Design the piece that joins a blade disc to its spindle on a field mower turning at 3,500 rpm. It also has to give the spindle's seal a surface to run on, and keep clippings away from it. Distances run down from the lower bearing's inner ring.

- Spindle: 17 mm for 25 mm, key 5 x 5 x 16; then M12 with a nut and a 24 mm washer. The nut clamps the piece against the bearing ring.
- Seal: for a 25 mm shaft, from 3 to 10.
- Housing: still, 52 mm across, ends at 11.
- Disc: 3 mm steel, upper face at 24; centre hole 28.05 mm; three 6.6 mm holes on a 44 mm circle.
- Torque 3.2 N·m; if a blade is lost, about 430 N sideways.
- Need: 100 a year.

All the faces are round about one axis, and runout turns into vibration at this speed. So the hub is turned from quenched and tempered 42CrMo4, with bore, seal sleeve and disc pilot cut in one holding.

The sleeve is 25 mm across and 12 mm long, and butts against the bearing ring. The keyway's corners leave 1.4 mm of wall under the seal. That is thin, but 3.2 N·m loads the key with only 376 N.

The seal decides the steel. The lip rubs at 4.6 m/s, which calls for a ground face of about 55 HRC, or 600 HV. Free-cutting steel would be cheaper to turn, but it has only about 200 HV: grit under the lip would soon groove it, and turning marks can pump past the lip. So the sleeve is nitrided, then plunge-ground on a mandrel in the bore, which keeps it true, with at least 600 HV left on its face. The wheel stops 1 mm short of the flange, clear of the seal. All but the sleeve is coated against the nitriding, so that bore and pilot keep their size and the threads stay tough.

Below the sleeve a 56 mm flange turns 1 mm under the housing's end. It is 4 mm wider than the housing and flings clippings off before they reach the gap. Its 12 mm thickness gives the three M6 disc screws room for full threads.

A 28 mm pilot, 3 mm long, centres the disc and takes the sideways pull. The total length of 27 mm is 2 mm more than the spindle's seat, so the nut clamps the hub firmly.

The model, in build123d:

```python
"""Disc hub. Its sleeve runs in the lip seal, and its flange slings debris off the housing's end.
z runs up along the spindle; the lower bearing's ring, from which the brief measures down, ends at z = -92."""

from math import cos, radians, sin
from build123d import *

SMALL_KEY = (5, 5, 16)
SPINDLE_END = -103
SPINDLE_BEARING = (17, 40, 12)
SPINDLE_BEARING_Z = (-92, -58)
DISC_Z = -119
DISC_T = 3
DISC_PILOT = 28
DISC_PCD = 44
DISC_HUB = (25, 56)


def polar(radius, angle):
    return radius * cos(radians(angle)), radius * sin(radians(angle))


def circle_of(diameter, count, start=45):
    return [polar(diameter / 2, start + 360 * k / count) for k in range(count)]


def outline(points, plane=Plane.XY):
    """A sketch through points (u, v); a third number rounds that corner, a negative one chamfers it."""
    with BuildSketch(plane) as sketch:
        turn = sum(a[0] * b[1] - b[0] * a[1] for a, b in zip(points, [*points[1:], points[0]]))
        Polygon(*[p[:2] for p in (points if turn > 0 else points[::-1])], align=None)
        for u, v, size in (p for p in points if len(p) == 3):
            corner = sketch.vertices().sort_by_distance((u, v, 0))[0]
            if size > 0:
                fillet(corner, size)
            else:
                chamfer(corner, -size)
    return sketch.sketch


def turn(profile, mode=Mode.ADD):
    """Revolves a half section of (diameter, z) points about z."""
    revolve(outline([(p[0] / 2, *p[1:]) for p in profile], Plane.XZ), Axis.Z, mode=mode)


def holes(places, diameter, plane=Plane.XY, depth=8):
    with Locations(plane), Locations(*places):
        Hole(diameter / 2, depth)


def key_depth(key):
    return {8: 4, 5: 3}[key[0]]


def keyway_top(diameter, key):
    return diameter / 2 + key[1] - key_depth(key) + 0.3


def keyway(diameter, key):
    Box(key[0], keyway_top(diameter, key), 400, align=(Align.CENTER, Align.MIN, Align.CENTER), mode=Mode.SUBTRACT)


# 42CrMo4, quenched and tempered. The sleeve alone is nitrided, then plunge-ground to size, with at least 600 HV left.
DISC_FACE, SLINGER_Z = DISC_Z + DISC_T, SPINDLE_END - 1
DISC_HUB_PROFILE = [(SPINDLE_BEARING[0], DISC_Z, -0.5), (DISC_PILOT, DISC_Z, -0.5), (DISC_PILOT, DISC_FACE), (DISC_HUB[1], DISC_FACE, -0.5), (DISC_HUB[1], SLINGER_Z, -0.5),
                    (DISC_HUB[0], SLINGER_Z), (DISC_HUB[0], SPINDLE_BEARING_Z[0], -0.5), (SPINDLE_BEARING[0], SPINDLE_BEARING_Z[0])]
DISC_SCREWS = circle_of(DISC_PCD, 3, 30)

with BuildPart() as hub:
    turn(DISC_HUB_PROFILE)
    keyway(SPINDLE_BEARING[0], SMALL_KEY)
    holes(DISC_SCREWS, 6, Plane.XY.offset(DISC_FACE), SLINGER_Z - DISC_FACE + 1)

result = hub.part
```
